This shaft end takes a cleaning robot's travel torque from a chain, passes half to a second chain and half to a long tube that drives the far end; 600 are needed a year. Measured from the drive housing's back, positive into the housing, it runs in ball bearings of 15 mm bore at −37 to −28, −4 to 5 and 80.5 to 87.5 mm, turns in a rubber lip seal of 15 mm bore at −48 to −41, carries keyed 15 mm sprockets at 23 to 43 and 55 to 75 mm with loose spacers behind each, and enters the tube, bored 15.05 mm and 32 mm deep, at −60, where a 4 mm cross pin sits at −75. Peak torque is 30 N m at 43 rpm, with chain pulls of 1,310 N at 26 mm and 655 N at 72 mm, and the tube's end is out in the weather.

Every bore on this shaft is 15 mm, so one ground diameter serves bearings, seal, sprockets and tube. It is turned from stainless 303, because one end stands outdoors and the steel cuts well.

The only step is an 18 mm collar from 5 to 23 mm. The middle bearing stops on one side of it and the first sprocket on the other. A circlip groove at −38 holds the first two bearings against the collar. Beyond the first sprocket everything stacks on loose spacers, so no second collar blocks assembly.

With both chains pulling the same way, the shaft bends with about 25 N m between its bearings: 76 MPa before the keyway's notch. Both keyways, 5 mm wide and 16 mm long, lie in one line and are milled in one clamping.

The end reaches 30 mm into the tube. The cross pin passes 15 N m, which is 1,000 N at each side of the shaft.

CAD program (build123d, mm):

```python
"""Upper stub."""

from collections import namedtuple
from build123d import *

BOTTOM = -64
UPPER_X, LOWER_X = -1200, 1234  # backs of the housings; a module 2382 long lies between guide wheels and lower hook
SEAT_Z = BOTTOM
GUIDE_AT = 41  # guide wheel axes, from the housing's back
SHAFT_D, COLLAR_D, END_THREAD = 15, 18, 6  # ground to js5 on both sides of a collar
SPIGOT_L = 5
BEARINGS = {"6002": (15, 20.4, 32, 9), "6004": (20, 27, 42, 12), "6804": (20, 23.8, 32, 7), "6902": (15, 19.2, 28, 7)}  # bore, inner ring, outside, width; all sealed (2RS)
BEARING_ZS = (-4, -37)  # in a cartridge
CLIP_T, GROOVE_D, GROOVE_W, CLIP_END = 1, 14.3, 1.1, 3.5  # DIN 471, 15 x 1, and the shaft's end beyond what it holds
KEY_W = 5
KEY_L = 16
KEY_FLOOR = 4.5
SHIM_T = 1
HUB_L = 20
HUB_SEAT = SPIGOT_L + SHIM_T  # a running wheel's mitre gear stands on a shim
TRAVEL_SEAT = 23
UPPER_SEAT = 55
LOWER_SEAT = 37
UPPER_GAP, LOWER_GAP = 6, 24  # from housing to wheel
UPPER_WEB = 74
LOWER_WEB = 94
MITRE_DISTANCE = GUIDE_AT - HUB_SEAT
GUIDE_SEAT = -SEAT_Z - MITRE_DISTANCE
SPACERS = {"Sprocket spacer": UPPER_SEAT - TRAVEL_SEAT - HUB_L, "Bearing spacer": 5}
BRIDGE_Z = UPPER_SEAT + HUB_L + SPACERS["Bearing spacer"] + 0.5
PIVOT_L = 31
PLUG_L = 30
PIN_AT = 15
TUBE_X = UPPER_X + 60
TUBE_END = 1180
UP, DOWN = (0, 0, 1), (0, 0, -1)
ON_FLOOR = (Align.CENTER, Align.CENTER, Align.MIN)
THREAD_PITCH = {3: 0.5, 4: 0.7, 5: 0.8, 6: 1, 8: 1.25, 10: 1.5}
SUNK_HEAD = 11.2  # ISO 10642, M5
Bore = namedtuple("Bore", "at along d depth kind")  # kind: drill, ream, tap, blind tap, flat (bottomed) or sunk (for ISO 10642)


def bores(d, depth, points, along=DOWN, kind="drill"):
    return [Bore(tuple(p), tuple(along), d, depth, kind) for p in points]


def drill(holes):
    """Cuts bores in the open part. Under a blind thread the tap drill goes three pitches deeper."""
    for d, depth, kind in sorted({h[2:] for h in holes}):
        with Locations(*[Plane(h.at, z_dir=h.along).location for h in holes if h[2:] == (d, depth, kind)]):
            Cylinder(d / 2, depth, align=ON_FLOOR, mode=Mode.SUBTRACT)
            if kind == "blind tap":
                Cylinder((d - THREAD_PITCH[d]) / 2, depth + 3 * THREAD_PITCH[d], align=ON_FLOOR, mode=Mode.SUBTRACT)
            if kind == "sunk":
                Cone(SUNK_HEAD / 2, d / 2, (SUNK_HEAD - d) / 2, align=ON_FLOOR, mode=Mode.SUBTRACT)


def slots(plane, places, width, depth):
    """Cuts slots (x, y, length) along the plane's x, from the plane down."""
    with BuildSketch(plane) as shape:
        for x, y, length in places:
            with Locations((x, y)):
                SlotOverall(length, width)
    extrude(shape.sketch, amount=depth, dir=-plane.z_dir, mode=Mode.SUBTRACT)


Shaft = namedtuple("Shaft", "z0 z1 collar clips keys pinned")
BEARING_CLIP, BRIDGE_END = BEARING_ZS[1] - CLIP_T, BRIDGE_Z + BEARINGS["6902"][3] + 1


def wheel_shaft(outer, collar, seats, steadied=False, pinned=False):
    """steadied: its inner end runs in the bearing plate, and needs no circlip."""
    keys, last = [z + HUB_L / 2 for z in seats] + ([] if pinned else [12 - outer]), seats[-1] + HUB_L
    return Shaft(-outer, BRIDGE_END if steadied else last + CLIP_END, collar, [BEARING_CLIP] + [last] * (not steadied), keys, pinned)


SHAFTS = {"Upper wheel shaft": wheel_shaft(UPPER_GAP + UPPER_WEB, (HUB_SEAT + HUB_L, UPPER_SEAT), [HUB_SEAT, UPPER_SEAT], steadied=True),
          "Guide wheel shaft": wheel_shaft(UPPER_GAP + UPPER_WEB, (SPIGOT_L, GUIDE_SEAT), [GUIDE_SEAT]),
          "Lower wheel shaft": wheel_shaft(LOWER_GAP + LOWER_WEB, (SPIGOT_L, LOWER_SEAT), [LOWER_SEAT]),
          "Upper stub": wheel_shaft(TUBE_X - UPPER_X + PLUG_L, (SPIGOT_L, TRAVEL_SEAT), [TRAVEL_SEAT, UPPER_SEAT], steadied=True, pinned=True),
          # Pivot and seal slide over this one, so it has no collar
          "Lower stub": Shaft(TUBE_END - PLUG_L - LOWER_X, LOWER_SEAT + HUB_L + CLIP_END, None, [PIVOT_L, LOWER_SEAT - CLIP_T, LOWER_SEAT + HUB_L], [LOWER_SEAT + HUB_L / 2], True)}


def shaft_holes(shaft):
    if shaft.pinned:
        return bores(4, SHAFT_D, [(SHAFT_D / 2, 0, shaft.z0 + PIN_AT)], (-1, 0, 0))
    return bores(END_THREAD, 15, [(0, 0, shaft.z0)], UP, "blind tap")


def keyways(heights, length=KEY_L):
    slots(Plane((SHAFT_D / 2, 0, 0), UP, (1, 0, 0)), [(z, 0, length) for z in heights], KEY_W, SHAFT_D / 2 - KEY_FLOOR)


def clip_grooves(heights):
    with BuildSketch(Plane.XZ) as grooves, Locations(*[(GROOVE_D / 2 + 1, z + CLIP_T / 2) for z in heights]):
        Rectangle(2, GROOVE_W)
    revolve(grooves.sketch, Axis.Z, mode=Mode.SUBTRACT)


shaft = SHAFTS["Upper stub"]

with BuildPart() as bar:
    with Locations((0, 0, shaft.z0)):
        Cylinder(SHAFT_D / 2, shaft.z1 - shaft.z0, align=ON_FLOOR)
    chamfer(bar.edges().filter_by(GeomType.CIRCLE), 0.8)
    if shaft.collar:
        with Locations((0, 0, shaft.collar[0])):
            Cylinder(COLLAR_D / 2, shaft.collar[1] - shaft.collar[0], align=ON_FLOOR)
    clip_grooves(shaft.clips)
    keyways(shaft.keys)
    drill(shaft_holes(shaft))

result = bar.part
```
